We need a hub that takes a robot's pivot torque from the shaft to the arm of a swinging track frame. It must slide off for service. Torque reaches 1,400 N m, both ways. Forty a year.

Distances run outward from the outer face of a 35 × 55 ball bearing on the shaft. The hub must press on that bearing's inner ring, 41.4 mm across. The shaft has a 56-tooth involute spline, module 0.6, 25°, from 9.5 to 32; inboard of it the shaft is 35 mm. A sleeve turns round the shaft and ends at 11. Its lip seal, for a 42 mm running surface, lies from 4 to 11. A sprocket disc with a 78 mm bore turns out to 18.

The aluminium arm is 14 mm thick, has a 44 mm bore and lies from 22 outward, behind a 0.2 mm friction shim. A cap on the shaft's end pushes the hub home. Mud and water reach it.

1,400 N m on a 33.6 mm spline is 83 kN at the teeth. Over 56 flanks, 1.2 high and 21 long, that is 59 MPa if all share it, so the hub is 42CrMo4, turned and broached. The spline has 0.04 mm of play, to slide on by hand. Nickel plating protects it from the wet.

The nose starts at 38.5 mm, inside the bearing's inner ring, and tapers over 5 mm to 42. That lead-in lets the seal's lip ride up unharmed.

The flange is 73 mm across and 10 thick. It clears the turning disc by 2.5 mm all round and the sleeve by 1 mm. A spigot centres the arm. Eight M6 threads clamp the arm on its shim, and four 8 mm dowels share their 59 mm circle. If the friction failed, each dowel would carry 1,400 / 0.0295 / 4 = 11.9 kN, or 236 MPa in shear.

The part in CadQuery (millimetres):

```python
"""Arm hub. z runs outward along the shaft; the bearing's outer face lies at z = 312."""

import math
import cadquery as cq

PLAY = 0.04
LEAD_IN = 0.5
DOWEL_TIGHT = {5: 4.98, 8: 7.98, 12: 11.97}
INVOLUTE_M, INVOLUTE_ANGLE = 0.6, 25  # module and pressure angle of the spline: hobbed on the shaft, broached in this hub
HUB_TEETH = 56
HUB_PLAY = 0.04
POD_Y = 292
ARM_FACE = 42
ARM_T = 14
SLEEVE_END = 323
HUB_SPLINE_Z = (323, 344)
HUB_D, HUB_SPIGOT, HUB_NOSE, HUB_END, HUB_SCREW_R, HUB_SCREWS = 73, 44, 312, 345, 29.5, 8
HUB_LEAD_IN = (38.5, 5)  # DIN 3760: diameter and length
HUB_SEAL = (42, 55, 7)


def polar(r, degrees):
    return r * math.cos(math.radians(degrees)), r * math.sin(math.radians(degrees))


def flank_angle(teeth, module, angle, thinned, r):
    """Degrees from the middle of an involute tooth to its flank, at a radius."""
    pitch_r, pressure = module * teeth / 2, math.radians(angle)
    roll = math.acos(min(pitch_r * math.cos(pressure) / r, 1))
    return math.degrees((math.pi * module / 2 - thinned) / (2 * pitch_r) + math.tan(pressure) - pressure - math.tan(roll) + roll)


def spline_d(teeth, inside=False):
    """Over a shaft's teeth, or between those of its hub."""
    return INVOLUTE_M * (teeth + (-2 if inside else 2))


def spline_corners(teeth, play):
    """Round the hole in a splined hub; each short flank is drawn as two straights"""
    radii = (spline_d(teeth, True) / 2, INVOLUTE_M * teeth / 2, spline_d(teeth) / 2 + INVOLUTE_M / 6)
    return [polar(r, 360 * k / teeth + side * flank_angle(teeth, INVOLUTE_M, INVOLUTE_ANGLE, -play, r))
            for k in range(teeth) for side in (-1, 1) for r in radii[::-side]]


FLANGE_Z = (SLEEVE_END + 1, POD_Y + ARM_FACE)
SEAL_R, FLANGE_R, SPIGOT_R = HUB_SEAL[0] / 2, HUB_D / 2, (HUB_SPIGOT - PLAY) / 2
RELIEF_R, BORE_R = 35.2 / 2, spline_d(HUB_TEETH, True) / 2

# Half the section, as (r, z): up the outside, then down the bore
HUB_PROFILE = [
    (HUB_LEAD_IN[0] / 2, HUB_NOSE),
    (SEAL_R, HUB_NOSE + HUB_LEAD_IN[1]),
    (SEAL_R, FLANGE_Z[0]),
    (FLANGE_R - LEAD_IN, FLANGE_Z[0]),
    (FLANGE_R, FLANGE_Z[0] + LEAD_IN),
    (FLANGE_R, FLANGE_Z[1] - LEAD_IN),
    (FLANGE_R - LEAD_IN, FLANGE_Z[1]),
    (SPIGOT_R, FLANGE_Z[1]),  # the flanks centre it
    (SPIGOT_R, HUB_END - LEAD_IN),
    (SPIGOT_R - LEAD_IN, HUB_END),
    (BORE_R + LEAD_IN, HUB_END),
    (BORE_R, HUB_END - LEAD_IN),
    (BORE_R, HUB_SPLINE_Z[0] + LEAD_IN),
    (BORE_R + LEAD_IN, HUB_SPLINE_Z[0]),
    (RELIEF_R, HUB_SPLINE_Z[0]),
    (RELIEF_R, HUB_NOSE + LEAD_IN),
    (RELIEF_R + LEAD_IN, HUB_NOSE),
]

spline_hole = (
    cq.Workplane("XY", origin=(0, 0, HUB_NOSE))
    .polyline(spline_corners(HUB_TEETH, HUB_PLAY)).close()
    .extrude(HUB_END - HUB_NOSE)
)
screw_holes = (
    cq.Workplane("XY", origin=(0, 0, FLANGE_Z[1]))
    .polarArray(HUB_SCREW_R, 22.5, 360, HUB_SCREWS)
    .circle(6 / 2)  # M6 threads at their major diameter
    .extrude(-ARM_T)
)
dowel_holes = (
    cq.Workplane("XY", origin=(0, 0, FLANGE_Z[1]))
    .polarArray(HUB_SCREW_R, 45, 360, 4)
    .circle(DOWEL_TIGHT[8] / 2)
    .extrude(-ARM_T)
)

hub = (
    cq.Workplane("XZ")
    .polyline(HUB_PROFILE).close()
    .revolve(360, (0, 0, 0), (0, 1, 0))
    .cut(spline_hole)
    .cut(screw_holes)
    .cut(dowel_holes)
)

result = hub
```
